A servo motor's stator core is 56 mm long and built from identical sheets, of which this is one; it carries twelve coils, each wound in place round one tooth by a needle, and about 1.1 mWb of flux per tooth at up to 250 Hz. All sizes are from the motor's axis: the rotor is 103.5 mm across; the aluminium housing's bore is 168.00 mm and must still grip with itself at 110 °C and the core at 120 °C; a 4 mm pin in the housing reaches in to radius 82.2 at the top; and an insulator on each tooth's end has a 2.9 mm peg at radius 78.5 on the tooth's centre line. The year's need is 1,120,000 sheets.

At over a million sheets a year, a progressive die is the clear choice, and 0.5 mm M400-50A suits 250 Hz. The bore is 105 mm, for 0.75 mm of air. The outside is 168.25 mm, because heat takes about 0.15 mm of the fit and some grip must remain.

Teeth are 14 mm wide, so they run at 1.1 mWb / (14 × 56 mm²) = 1.4 T. The yoke carries half of that flux through 7.5 mm behind the slots, at 1.3 T. Slot mouths are 3 mm wide, to let the needle through.

The 3 mm peg holes lie on the teeth's centre lines, where the flux parts to both sides. They also serve as pilots in the die. A keyway 4.2 mm wide slides over the housing's pin. Six half-sheared pegs, 2.5 mm across and 0.25 mm high, lock each sheet into the next, so the core is handled as one pack.

CAD program (FreeCAD, mm):

```python
"""Stator lamination."""

import math

import FreeCAD as App
import Part
from FreeCAD import Vector

STATOR_BORE = 168
TEETH = 12
SHEET = 0.5
SHRINK_FIT = 0.25  # the housing goes on at 170 C, and still grips by 0.1 with itself at 110 C and the stack at 120 C
LOCK_D, LOCK_HEIGHT, LOCK_FIT = 2.5, 0.25, 0.02  # half-sheared pegs that lock each sheet into the next
STATOR_LOCK_R, STATOR_LOCK_TURN = 80, 7
STATOR_R, TOOTH_WIDTH, TIP_Y, YOKE_Y, SLOT_MOUTH, SLOT_R = 52.5, 14, 55.25, 74, 3, 0.8
PEG_Y = 78.5
PEG_HOLE = 3
PIN = (4, 6)
PIN_FLOOR = 82
PIN_PLAY = 0.2
HALF_PITCH = 180 / TEETH
ORIGIN, Z_AXIS = Vector(0, 0, 0), Vector(0, 0, 1)


def tan(degrees):
    return math.tan(math.radians(degrees))


def turned(point, degrees):
    c, s = math.cos(math.radians(degrees)), math.sin(math.radians(degrees))
    return (point[0] * c - point[1] * s, point[0] * s + point[1] * c)


def around(point, count, start=0):
    return [turned(point, start + k * 360 / count) for k in range(count)]


STATOR_LOCKS = around((0, STATOR_LOCK_R), TEETH // 2, STATOR_LOCK_TURN)


def interlocked(sheet, places):
    """A lamination with its half-sheared pegs: a pit below, a peg above."""
    pits = [Part.makeCylinder((LOCK_D - LOCK_FIT) / 2, LOCK_HEIGHT, Vector(x, y, 0)) for x, y in places]
    pegs = [Part.makeCylinder(LOCK_D / 2, LOCK_HEIGHT, Vector(x, y, SHEET)) for x, y in places]
    return sheet.cut(pits).fuse(pegs).removeSplitter()


def slot_corners():
    """One side of a slot that lies along y: the tooth's tip, the tooth's root, and the middle of the yoke."""
    tip = (TIP_Y * tan(HALF_PITCH) - TOOTH_WIDTH / 2 / math.cos(math.radians(HALF_PITCH)), TIP_Y)
    return [tip, turned((-TOOTH_WIDTH / 2, YOKE_Y), -HALF_PITCH), (0, YOKE_Y / math.cos(math.radians(HALF_PITCH)))]


def slot_solid():
    corners = slot_corners()
    corners += [(-x, y) for x, y in corners[-2::-1]]
    points = [Vector(x, y, 0) for x, y in corners]
    slot = Part.Face(Part.makePolygon(points + points[:1])).extrude(Vector(0, 0, SHEET))
    upright = [e for e in slot.Edges if e.BoundBox.ZLength > SHEET / 2]
    return slot.makeFillet(SLOT_R, upright)


# The seams of the rim and the bore lie where the pin's notch and a slot's mouth cut them away
disc = Part.makeCylinder((STATOR_BORE + SHRINK_FIT) / 2, SHEET).rotated(ORIGIN, Z_AXIS, 90)
bore = Part.makeCylinder(STATOR_R, SHEET).rotated(ORIGIN, Z_AXIS, HALF_PITCH)
sheet = disc.cut(bore)

mouth = Part.makeBox(SLOT_MOUTH, TIP_Y + 1 - (STATOR_R - 1), SHEET, Vector(-SLOT_MOUTH / 2, STATOR_R - 1, 0))
slot = slot_solid().fuse(mouth).removeSplitter()
sheet = sheet.cut([slot.rotated(ORIGIN, Z_AXIS, HALF_PITCH + k * 360 / TEETH) for k in range(TEETH)])

sheet = sheet.cut([Part.makeCylinder(PEG_HOLE / 2, SHEET, Vector(x, y, 0)) for x, y in around((0, PEG_Y), TEETH)])

pin_width = PIN[0] + PIN_PLAY
sheet = sheet.cut(Part.makeBox(pin_width, PIN[1], SHEET, Vector(-pin_width / 2, PIN_FLOOR, 0)))

result = interlocked(sheet, STATOR_LOCKS)
Part.show(result)
```
